- Closes the back of a joint drive, carries the rotor's rear bearing and the motor's driver board, and draws heat from the board's transistors.
- Datum: the housing's rim, z to the rear.
- Housing: 89 mm bore; M2.5 screws at radius 46.6, at 0, 60, 120, 183, 240 and 300°, on ribs that reach radius 49.
- Bearing: 21 mm outside, 5 wide, sealed on both sides, from z 0.5. The rotor's 10 mm nose passes through to z 6.8, where a sensor on the board reads its magnet.
- Rotor: its web turns at z 0, its 87.5 mm rim at z -3.5, at up to 1,250 rpm.
- Board: 70 mm across, seated at z 9.3 on three M2.5 screws at radius 31, at -56, 69 and 185°, set with thread lock. Transistor faces at z 8.3, over 20 x 12 mm centred on (-5.5, 22.5).
- Must keep out splashes and dust. 800 a year.

This cover is a lid, a bearing housing and a heat sink at once, so it is aluminium: 6061, turned, with the back milled.

The spigot, its groove and the bearing's seat are cut in one chucking, which keeps the rotor central in the housing. The spigot is 3 mm long and stops 0.5 mm short of the rotor's rim. Its groove has a floor of 87.5 mm, so a 1 mm O-ring is left 0.75 mm of height and is squeezed by a quarter.

The web is 1.5 mm thick and clears the turning rotor by 0.5. A 25 mm boss stiffens it round the bearing, and a lip with an 18 mm hole holds the bearing in and lets the magnet's nose through.

A raised pad rises to z 7.1, which leaves 1.2 mm under the transistors for a 1.5 mm thermal pad, pressed tight. Three 5.5 mm posts carry the board. Their threads run through to the rotor's side, so the screws' thread lock has to seal them, as the bearing's own seals close the middle.

The model, in CadQuery:

```python
"""Rear cover. Closes the housing, carries the rotor's rear bearing and the driver board, and takes the MOSFETs' heat.
Here z runs from the drive's output face, so the housing's rim, the brief's datum, lies at z 35.7."""

import math
import cadquery as cq

CLEAR = {2: 2.2, 2.5: 2.7, 3: 3.4, 4: 4.5, 5: 5.5, 6: 6.6}
SLIP = 0.04
SEAT = 0.01
LEAD = 0.3
RIM_Z = 35.7
HOUSING_BORE, HOUSING_D, RIB_D, RIB_W = 89, 93, 98, 7
REAR_SCREW_R = 46.6
REAR_SCREW_ANGLES = (0, 60, 120, 183, 240, 300)
ROTOR_BEARING = (12, 21, 5)
REAR_BEARING_Z = 36.2
REAR_FACE_Z = 37.7
SPIGOT_L = 3
O_RING_GROOVE = (87.5, 1.4)
GROOVE_WALLS = [RIM_Z - (SPIGOT_L + side * O_RING_GROOVE[1]) / 2 for side in (1, -1)]
DRIVER_Z = 45
DRIVER_POST_R = 31
DRIVER_POST_ANGLES = (-56, 69, 185)
HEAT_PAD_AT, HEAT_PAD, HEAT_PAD_Z = (-5.5, 22.5), (20, 12, 1.5), 42.8  # the MOSFETs squeeze it to 1.2


def polar(radius, angle):
    return radius * math.cos(math.radians(angle)), radius * math.sin(math.radians(angle))


def at_level(z):
    """A work plane square to z."""
    return cq.Workplane("XY", origin=(0, 0, z))


def ribbed_blank():
    """Round, with six ribs for the screws."""
    rib = (
        cq.Workplane("XY")
        .polyline([
            (HOUSING_D / 2 - 3, -RIB_W / 2 - 5.5),
            (RIB_D / 2, -RIB_W / 2),
            (RIB_D / 2, RIB_W / 2),
            (HOUSING_D / 2 - 3, RIB_W / 2 + 5.5),
        ])
        .close()
        .extrude(DRIVER_Z)
        .edges("|Z and >X")
        .fillet(2)
    )
    blank = cq.Workplane("XY").circle(HOUSING_D / 2).extrude(DRIVER_Z)
    for angle in range(0, 360, 60):
        blank = blank.union(rib.rotate((0, 0, 0), (0, 0, 1), angle))
    return (
        blank.edges("|Z")
        .filter(lambda e: abs(math.hypot(e.Center().x, e.Center().y) - HOUSING_D / 2) < 0.01)
        .fillet(6)
    )


spigot_z, spigot_r, lip_z = RIM_Z - SPIGOT_L, (HOUSING_BORE - SLIP) / 2, REAR_BEARING_Z + ROTOR_BEARING[2]
seat_r = (ROTOR_BEARING[1] - SEAT) / 2

cover = (
    cq.Workplane("XZ")
    .polyline([
        (seat_r, REAR_BEARING_Z + LEAD),
        (seat_r + LEAD, REAR_BEARING_Z),
        (83 / 2, REAR_BEARING_Z),
        (83 / 2, spigot_z),
        (spigot_r - LEAD, spigot_z),
        (spigot_r, spigot_z + LEAD),
        (spigot_r, GROOVE_WALLS[0]),
        (O_RING_GROOVE[0] / 2, GROOVE_WALLS[0]),
        (O_RING_GROOVE[0] / 2, GROOVE_WALLS[1]),
        (spigot_r, GROOVE_WALLS[1]),
        (spigot_r, RIM_Z),
        (RIB_D / 2 + 1, RIM_Z),
        (RIB_D / 2 + 1, REAR_FACE_Z),
        (25 / 2, REAR_FACE_Z),
        (25 / 2, HEAT_PAD_Z),
        (18 / 2, HEAT_PAD_Z),
        (18 / 2, lip_z),
        (seat_r, lip_z),
    ])
    .close()
    .revolve(360, (0, 0, 0), (0, 1, 0))
    .intersect(ribbed_blank())
)

heat_pad = (
    at_level(REAR_FACE_Z)
    .center(*HEAT_PAD_AT)
    .rect(*HEAT_PAD[:2])
    .extrude(HEAT_PAD_Z - REAR_FACE_Z)
    .edges("|Z")
    .fillet(2)
)
cover = cover.union(heat_pad)

posts = [polar(DRIVER_POST_R, angle) for angle in DRIVER_POST_ANGLES]
cover = cover.union(at_level(REAR_FACE_Z).pushPoints(posts).circle(5.5 / 2).extrude(DRIVER_Z - REAR_FACE_Z))
cover = cover.cut(
    at_level(REAR_BEARING_Z).pushPoints(posts).circle(2.5 / 2).extrude(DRIVER_Z - REAR_BEARING_Z)  # M2.5
)

screws = [polar(REAR_SCREW_R, angle) for angle in REAR_SCREW_ANGLES]
cover = cover.cut(at_level(RIM_Z).pushPoints(screws).circle(CLEAR[2.5] / 2).extrude(REAR_FACE_Z - RIM_Z))

result = cover
```
